- Passes a spring's push to a cam, which brings the shin of a prosthetic knee forward at each step.
- Datum: top edge of the brass sleeve that guides it. Bore 18 mm, 18.5 mm long.
- Cam: hardened steel, convex radius 19.5 mm, 15 mm wide at rest and 9 mm at full stroke. It touches up to 4.3 mm off the axis.
- Contact height: 11.3 mm above the datum at rest; stroke 12.1 mm down.
- The cam turns with a hub 18 mm across, whose axis stays 20 mm above the datum and 11 mm off the piston's axis, on the side where the cam touches at rest.
- Spring: 14 mm outside, 66 mm long at rest, lower end 59.7 mm below the datum; 107 N at rest, 200 N at full stroke.
- Below, it may dip into an 18.6 mm recess whose floor is 34.2 mm below the datum.
- No lubrication; damp and sweat, -10 to 50 °C.
- 400 a year.

It slides dry in brass and rubs on steel at every step, so I turn it from acetal, which needs no grease. The diameter is 17.85 mm. The 0.15 mm of play lets the acetal swell in the damp without seizing.

At 30 mm long it fills the whole sleeve at rest and still has 17.7 mm in it at full stroke, so the off-centre push can't tip it far. Its lower end then stays 3.4 mm above the recess floor.

The spring sits in a pocket of 14.5 mm, 25 mm deep. That places the 66 mm spring and leaves a 5 mm crown under the cam. At 200 N on a 9 mm line the contact pressure is about 35 MPa, which acetal bears. The pocket leaves a wall of 1.7 mm. The crown has a 2 mm chamfer, which clears the cam's hub by about 0.6 mm at rest; a square edge would strike it. The lower edge has 0.4 mm.

The part in CadQuery (millimetres):

```python
"""Piston, crown up. z = 0 is its lower end, which at rest lies 18.7 mm below the sleeve's top edge, the brief's datum."""

import cadquery as cq

LEAD_IN = 0.4
PISTON_BORE = 18
PISTON_PLAY = 0.15
PISTON_LENGTH = 30
PISTON_EDGE = 2
PISTON_POCKET, PISTON_POCKET_DEPTH = 14.5, 25

piston = (
    cq.Workplane("XY")
    .circle((PISTON_BORE - PISTON_PLAY) / 2)
    .extrude(PISTON_LENGTH)
    .faces(">Z")
    .edges()
    .chamfer(PISTON_EDGE)
    .faces("<Z")
    .edges()
    .chamfer(LEAD_IN)
    .cut(cq.Workplane("XY").circle(PISTON_POCKET / 2).extrude(PISTON_POCKET_DEPTH))
)

result = piston
```
